Each of the two landing legs of a 20 kg drone must come off by hand. This part ends the leg and enters the body's bracket. 240 a year.

Datum: the bracket's seat face, z up along the leg's axis. The bracket has a 16 H7 bore, 34 mm deep, with a 0.5 mm chamfer at its mouth, in a block 22 mm wide; the seat is 24 mm wide. A thumb screw M4 x 12 enters from the side at z = 14, and a fixed 5 mm cross pin, parallel to it, crosses the bore at z = 28. The leg is a tube of 25 mm outside and 23 mm inside diameter, whose end lies at z = -6.

A 2 g landing on one leg bends the joint with 75 N m, and up to 178 N m if the aircraft drifts. The bending axis is parallel to the thumb screw. The skid also twists the leg. Mud and dew are normal.

Bending at the seat decides the material. A solid 16 mm pin has a section modulus of 400 mm³, so 75 N m gives about 190 MPa and the drifting case 440 MPa. That needs 7075, and even so the drifting case is close to yield and has to be tested.

These sums leave out the notch at the seat. In a sharp corner, where the tool leaves a radius of some 0.1 mm, the stress would be over three times as high, more than 570 MPa, and the corner would yield even in the 2 g landing. The pin therefore meets the collar in a 0.5 mm radius, the largest that the chamfer of the bore clears. Even then the stress in the corner is some 2.3 times as high: about 440 MPa in the 2 g landing, under the 500 MPa or so at which 7075-T6 yields, but about 1000 MPa in the drifting case, so that the corner yields locally. The test must therefore repeat the drifting landing, and the corner must be searched for cracks afterwards.

The pin is 15.97 mm across and 32 mm long. A 28 mm collar, 6 mm thick, takes the push of the leg on the seat and covers the tube's end. Below it, a 22.9 mm spigot is bonded 40 mm deep into the tube, with 0.05 mm for the adhesive all round. It is bored to 18 mm to save weight; the bore stops 4 mm short of the collar, so the loaded section stays solid.

The thumb screw only holds the leg in. Its M4 cross thread lies along the bending axis, where stress is least. Twist goes into a slot at the pin's end, 5.06 mm wide and 7 mm deep, which rides on the cross pin. The part is turned, then slotted on the mill.

The model, in CadQuery:

```python
"""Leg plug."""

import cadquery as cq

BOND = 0.1  # play of a bonded seat
PIVOT_PLAY = 0.03
TUBE_WALL = 1
LEG_D = 25
FOOT_D = 28
COLLAR_H, PLUG_SPIGOT_L, PLUG_BORE, PLUG_D, PLUG_L, LOCK_AT = 6, 40, 18, 16, 32, 14
LEG_KEY_D = 5
LEG_KEY_PLAY = 0.06
LEG_SLOT_DEPTH = 7
PLUG_CORNER = 0.5  # radius between pin and collar; the bore's chamfer clears no more

collar = cq.Workplane("XY").circle(FOOT_D / 2).extrude(-COLLAR_H)
pin = cq.Workplane("XY").circle((PLUG_D - PIVOT_PLAY) / 2).extrude(PLUG_L)
spigot = (
    cq.Workplane("XY")
    .circle((LEG_D - 2 * TUBE_WALL - BOND) / 2)
    .extrude(-(COLLAR_H + PLUG_SPIGOT_L))
)

plug = collar.union(pin).union(spigot)
plug = (
    plug.edges("%CIRCLE")
    .edges(cq.selectors.RadiusNthSelector(0))
    .edges("<Z")
    .fillet(PLUG_CORNER)  # eases the notch at the seat
)
plug = plug.faces("<Z or >Z").edges().chamfer(1)

bore = (
    cq.Workplane("XY", origin=(0, 0, -COLLAR_H - 4))
    .circle(PLUG_BORE / 2)
    .extrude(-PLUG_SPIGOT_L)
)
lock_hole = (
    cq.Workplane("XZ", origin=(0, 0, LOCK_AT))
    .circle(4 / 2)  # M4 for the thumb screw
    .extrude(PLUG_D, both=True)
)
key_slot = cq.Workplane("XY", origin=(0, 0, PLUG_L - LEG_SLOT_DEPTH)).box(
    LEG_KEY_D + LEG_KEY_PLAY, PLUG_D, LEG_SLOT_DEPTH, centered=(True, True, False)
)

result = plug.cut(bore).cut(lock_hole).cut(key_slot)
```
